A robot arm hangs from a flat steel foot by four M16 screws on 256 x 236 mm and two 12 mm dowels at (145, 90) and (-145, -90), all from the first axis. Design the housing between that foot and the first reducer. The reducer's output is 170 mm in diameter; its end face lies 65 mm below the foot and has eight M12 threads, 22 mm deep, on a 130 mm circle. Its case, 230 mm across, turns with the arm, as does a turret 115 mm below the foot. Cables come down outside the foot, 163 to 268 mm from the axis on the -x side, and leave through the reducer's 56 mm bore. A stop roll on an M12 shoulder screw hangs 180 mm from the axis on that side and takes about 6 kN. The drive peaks at 1,100 N m. A two-pin gauge sets the axis's zero between a 3.5 mm hole on the housing's +y side, 100 mm below the foot, and one in the turret. Spatter falls on it; 40 are made yearly.

Cables must cross inside a part that also carries the arm, so I want a hollow shape with a side box. Welded up, that is many pieces; at 40 a year a sand pattern is the simpler way, and ductile iron takes the stop's blows.

A web, 20 mm thick under the screw heads, lies between a well from above and a skirt from below and carries the reducer. M12 x 40 screws pass through it and find 20 mm of thread. The peak torque puts 1,100 / (8 x 0.065) = 2.1 kN on each. A 170 mm recess, 2 mm deep, centres the output.

The skirt is 248 mm inside at its mouth and, after draft, clears the turning case by at least 8 mm. At 112 mm high it ends 3 mm above the turret. The box runs out to 270 mm with walls of 16 mm or more, and a screwed lid covers it outside the foot. The foot ends 160 mm from the axis, and a lid that ended at 163 mm would leave a 3 mm slot and let spatter fall on the cables. I've asked the lid's designer to carry it on to 160.5 mm, 2.5 mm longer on that side, with its holes where they are; the 0.5 mm that is left lets it lie down beside the foot.

The stop roll hangs from the box's floor, 14 mm thick. The turret's lug pushes 24 mm below the floor, and if the screw's shoulder only butted against it, 6 kN x 24 mm = 144 N m would put about 1,700 N/mm² on the screw's 9.5 mm neck, which yields near 1,100. So the floor has a boss inside the box, 40 mm across and 24 mm high, with a 16 mm H7 bore 20 mm deep from below and the M12 thread above it. The bore holds the shoulder, whose 16 mm take the same bending at about 360 N/mm². I've asked the stop's designer for a screw with a 60 mm shoulder: 20 mm for the bore and 40 mm for the roll.

Draft is 1.5°, and machined faces get 3 mm of stock, but the spot faces under the M16 heads 2 mm. Four 9 mm holes drain the housing and hold it on the mill.

The model, in CadQuery:

```python
"""Arm base."""

import math
import cadquery as cq

THICK_SHEET = 3
FLANGE = 20
DRAFT = 1.5
DOWEL = 12
DOWEL_L = 40
RAM_FOOT = (320, 300)
ARM_BOLTS = (256, 236)
CYCLOID_H = 50
J1_BODY, J1_OUT, J1_OUT_CIRCLE, J1_OUT_COUNT, J1_BORE = 190, 170, 130, 8, 56
STOCK = 3  # on the faces of a casting that are machined
BASE_D, BASE_H, BASE_SKIRT, BASE_WELL, BASE_BOX, BASE_BOX_END, BASE_WALL, BASE_FLOOR, BASE_DOWELS = 284, 112, 248, 240, 150, -268, 14, 45, (145, 90)
BASE_DRAINS = [(0, 110), (0, -110), (110, 0), (-228, 0)]  # they also hold it on the mill
TURRET_Z = -115
PILOT = 2
STOP_ROLL_X = -180
ROLL_BOSS, ROLL_SOCKET = (40, 24), 20  # on the box's floor; the H7 socket holds the screw's shoulder, which spares its neck
ROLL_D, ROLL_THREAD, ROLL_REACH = 16, 12, 18  # ISO 7379
ZERO_HOLE = (3.5, 5)  # a two-pin gauge enters a pair of them when their joint stands at its zero mark
BOX_LID_L = -RAM_FOOT[0] / 2 - 3 - BASE_BOX_END  # sets the lid's screws; the lid itself runs 2.5 mm on toward the foot
HUB_FACE = TURRET_Z + CYCLOID_H - PILOT


def grid(x, dx, dy):
    return [(x + i * dx / 2, j * dy / 2) for i in (-1, 1) for j in (-1, 1)]


def bore(d, z0, z1, places=((0, 0),)):
    return cq.Workplane(origin=(0, 0, z0)).pushPoints(list(places)).circle(d / 2).extrude(z1 - z0)


def seat(d, depth, x, z, lead=0.6):
    """A bore for a spigot, entered from below, with its lead-in."""
    return (
        cq.Workplane("XZ", origin=(x, 0, z))
        .polyline([(0, 0), (d / 2 + lead, 0), (d / 2, lead), (d / 2, depth), (0, depth)])
        .close()
        .revolve(360, (0, 0, 0), (0, 1, 0))
    )


def drafted(outline, z, height):
    """A cast boss, rib or pocket, widest at z and tapering to this height above or below it."""
    return cq.Workplane(origin=(0, 0, z)).placeSketch(outline).extrude(height, taper=DRAFT)


def disc(d, x=0, y=0):
    return cq.Sketch().push([(x, y)]).circle(d / 2).reset()


def oblong(x0, x1, y0, y1, r):
    return (
        cq.Sketch()
        .push([((x0 + x1) / 2, (y0 + y1) / 2)])
        .rect(x1 - x0, y1 - y0)
        .reset()
        .vertices()
        .fillet(r)
        .reset()
    )


def base_casting():
    (w, d), r, inside = RAM_FOOT, BASE_D / 2, BASE_BOX / 2 - BASE_WALL
    roof = HUB_FACE - STOCK
    casting = (
        drafted(oblong(-w / 2, w / 2, -d / 2, d / 2, 14), STOCK, -FLANGE - STOCK - 2)
        .union(drafted(disc(BASE_D), STOCK, -BASE_H - STOCK))
        .union(drafted(oblong(BASE_BOX_END - 2, -r / 2, -BASE_BOX / 2 - 2, BASE_BOX / 2 + 2, 14), STOCK, -BASE_H - STOCK))
        .cut(drafted(disc(BASE_SKIRT), -BASE_H, BASE_H + roof))
        .cut(drafted(disc(BASE_WELL), STOCK, -BASE_FLOOR))
        .cut(drafted(oblong(BASE_BOX_END + BASE_WALL, -r / 2, -inside, inside, 12), STOCK, -BASE_FLOOR))
        .cut(drafted(oblong(BASE_BOX_END + BASE_WALL + 2, -r - 2, 2 - inside, inside - 2, 12), STOCK, BASE_WALL - BASE_H - STOCK))
        .union(drafted(disc(ROLL_BOSS[0], STOP_ROLL_X), BASE_WALL - BASE_H - 1, ROLL_BOSS[1] + 1))  # rooted 1 mm in the floor
        .cut(drafted(disc(J1_BORE + 4), STOCK, -BASE_H))
    )
    # the long round inside corners: under the flange, round the well's floor and under the skirt's roof
    levels = (-FLANGE - 2, STOCK - BASE_FLOOR, roof)
    return (
        casting.edges()
        .filter(lambda e: e.geomType() != "LINE" and e.Length() > 200 and any(abs(e.Center().z - z) < 0.01 for z in levels))
        .fillet(3)
    )


arm_screws = grid(0, *ARM_BOLTS)
hub_angles = [math.radians((k + 0.5) * 360 / J1_OUT_COUNT) for k in range(J1_OUT_COUNT)]
hub_screws = [(J1_OUT_CIRCLE / 2 * math.cos(a), J1_OUT_CIRCLE / 2 * math.sin(a)) for a in hub_angles]
lid_screws = grid(BASE_BOX_END + BOX_LID_L / 2, BOX_LID_L - 36, BASE_BOX - BASE_WALL)
dowels = [BASE_DOWELS, (-BASE_DOWELS[0], -BASE_DOWELS[1])]

base = (
    base_casting()
    .cut(bore(600, 0, STOCK + 1))
    .cut(bore(J1_BODY + 10, HUB_FACE - STOCK - 1, HUB_FACE))
    .cut(seat(J1_OUT, PILOT, 0, HUB_FACE))
    # M16 screws from below the flange, M12 screws from the well
    .cut(bore(17.5, -FLANGE - 0.5, 20, arm_screws))
    .cut(bore(25, -FLANGE - STOCK - 1, -FLANGE, arm_screws))
    .cut(bore(13.5, -BASE_FLOOR - 40, -BASE_FLOOR + 0.5, hub_screws))
    .cut(bore(19, -BASE_FLOOR, -BASE_FLOOR + STOCK + 1, hub_screws))
    # blind M5 threads, two pitches past the screw's tip and drilled two more
    .cut(bore(5, THICK_SHEET - 12 - 2 * 0.8, THICK_SHEET, lid_screws))
    .cut(bore(4.2, THICK_SHEET - 12 - 4 * 0.8, THICK_SHEET, lid_screws))
    .cut(bore(DOWEL, -DOWEL_L, DOWEL_L, dowels))
    .cut(bore(9, -BASE_H, 0, BASE_DRAINS))
    .cut(seat(ROLL_D, ROLL_SOCKET, STOP_ROLL_X, -BASE_H))
    .cut(bore(ROLL_THREAD, -BASE_H, -BASE_H + ROLL_SOCKET + ROLL_REACH + 2, [(STOP_ROLL_X, 0)]))  # right through the boss
    .cut(
        cq.Workplane("XZ", origin=(0, BASE_D / 2 - 3 - ZERO_HOLE[1], 12 - BASE_H))
        .circle(ZERO_HOLE[0] / 2)
        .extrude(-ZERO_HOLE[1] - 3)
    )
)

result = base
```
